A track pod hangs its suspension in an inverted channel, 224 wide outside and deeper than that. Our press brake can't fold a channel deeper than it is wide, so you're designing the left half, looking ahead; a mirrored half meets it on the centreline. Forty a year.

x is from the pod's middle, z from the ground. Crank pivots at x ±30, z 110 take 17 mm fitted shanks, each pivot loaded to 21 kN on a stone and shared by both halves. Stop bars at (70.8, 175.3) and (-68.5, 176.7) take 11 mm fitted shanks. Cross plates at x -220 and 310 need M8 clearance at z 259 and 312. The cranks sweep out to 96 from the centreline, and the bolt heads of their inner road wheels reach 102, rising to about z 140 near x ±126 at full bump. On top, at z 352, sits a tunnel 144 wide from x -23 to 328, and an anchor from x -223 to -110. On right-hand pods this half faces the hull, and the mount that carries the pod is welded to its outer face: ribs at x -195.5 and 288.5 from z 235 to 329, a shelf between them at z 319 to 329, and a keel at z 134 from x -98 to 122. Inside, under the top, a lug for two buffers, one for each crank, is welded on at x -6 to 14, and reaches down the side to z 304. Expect mud, stones and water.

Half a channel is an angle, which the brake folds easily. I use 8 mm S355: it welds well, takes stones, and gives the pivot holes enough to bear on. Half of 21 kN over 17 x 8 mm is 77 MPa.

The top flange runs to the centreline, where the two halves are welded. The side's inner face is at 104, which leaves 8 beside the cranks, and 2 beside the front wheels' bolt heads where they rise behind the side's lower edge. The inside bend radius is 15.

The side runs from x -232 to 325 to suit the cross plates, then tapers down to a foot round the pivots. It ends at z 86, with 15.5 of metal under each pivot hole, so no more hangs near the ground than the pivots need. A window above the pivots takes out weight and leaves a frame round the bolt holes and behind the welds of mount and buffer lug. Pivot and stop-bar holes are reamed in line after welding, since both ends of a pin must agree.

The part in FreeCAD (millimetres):

```python
"""Left frame half. Here x is ahead from the pod's middle, y is the height above the ground, and z is to the right of the centreline, so this half lies at negative z."""

import math
import FreeCAD as App
import Part
from FreeCAD import Vector

BOTH = (-1, 1)
CLEAR = {3: 3.4, 4: 4.5, 5: 5.5, 6: 6.6, 8: 9, 10: 11, 12: 13.5, 14: 15, 16: 17, 20: 21}
FITTED = {10: (11, 30, 15), 16: (17, 38, 16)}  # DIN 610 fitted bolts: the shank, the length, and how much of it is shank
FRAME_X0, FRAME_X1, FRAME_TOP, FRAME_HALF, FRAME_T, FRAME_R = -232, 325, 352, 112, 8, 15
FRAME_SIDE = [(FRAME_X0, 400), (FRAME_X0, 232, 10), (-45, 86, 40), (42, 86, 40), (FRAME_X1, 238, 10), (FRAME_X1, 400)]
FRAME_WINDOW = [(-168, 303, 4), (-168, 270, 6), (-98, 216, 20), (-58, 216, 25), (-36, 194, 25), (-34, 153, 6), (34, 153, 6), (36, 194, 25), (54, 216, 25), (149, 216, 20), (249, 264, 6), (249, 303, 4)]
END_XS = (-220, 310)
END_ZS = (259, 312)
PIVOT_X = 30
PIVOT_Z = 110
STOP_R, STOP_ANGLE = 77, 58
REAR_LIFT = 2


def polar(radius, angle, about=(0, 0)):
    return about[0] + radius * math.cos(math.radians(angle)), about[1] + radius * math.sin(math.radians(angle))


def outline(corners):
    """A face with corners (x, y) or (x, y, radius)."""
    points, bends = [Vector(c[0], c[1], 0) for c in corners], []
    for k, (corner, p) in enumerate(zip(corners, points)):
        radius = corner[2] if len(corner) > 2 else 0
        if not radius:
            bends.append([p])
            continue
        back = (points[k - 1] - p).normalize()
        ahead = (points[(k + 1) % len(points)] - p).normalize()
        half = back.getAngle(ahead) / 2
        middle = (back + ahead).normalize()
        bends.append([p + back * (radius / math.tan(half)), p + middle * (radius / math.sin(half) - radius), p + ahead * (radius / math.tan(half))])
    edges = []
    for bend, following in zip(bends, bends[1:] + bends[:1]):
        if len(bend) > 1:
            edges.append(Part.Arc(*bend).toShape())
        if (following[0] - bend[-1]).Length > 1e-6:
            edges.append(Part.LineSegment(bend[-1], following[0]).toShape())
    return Part.Face(Part.Wire(edges))


def channel(half, top, foot, t, r):
    """The section of a bent channel, open toward foot, on the plane across x."""
    inner = top + math.copysign(t, foot - top)
    section = outline([(-half, foot), (-half, top, r + t), (half, top, r + t), (half, foot), (half - t, foot), (half - t, inner, r), (t - half, inner, r), (t - half, foot)])
    section.Placement = App.Placement(Vector(0, 0, 0), App.Rotation(Vector(0, 1, 0), -90))
    return section


STOP_BARS = [polar(STOP_R, angle, (end * PIVOT_X, PIVOT_Z)) for end, angle in ((1, STOP_ANGLE), (-1, 180 - STOP_ANGLE - REAR_LIFT))]
END_BOLTS = [(x, y) for x in END_XS for y in END_ZS]
PIVOTS = [(end * PIVOT_X, PIVOT_Z) for end in BOTH]

frame = channel(FRAME_HALF, FRAME_TOP, 0, FRAME_T, FRAME_R).translated(Vector(-400, 0, 0)).extrude(Vector(800, 0, 0))
depth = Vector(0, 0, -2 * FRAME_HALF)
frame = frame.common(outline(FRAME_SIDE).extrude(depth))  # too deep a channel for the brake: two halves, welded along the centreline

tools = [outline(FRAME_WINDOW).extrude(depth)]
for points, d in ((END_BOLTS, CLEAR[8]), (PIVOTS, FITTED[16][0]), (STOP_BARS, FITTED[10][0])):
    for x, y in points:
        tools.append(Part.makeCylinder(d / 2, 2 * FRAME_T, Vector(x, y, -FRAME_HALF - FRAME_T / 2)))

result = frame.cut(tools)
Part.show(result)
```
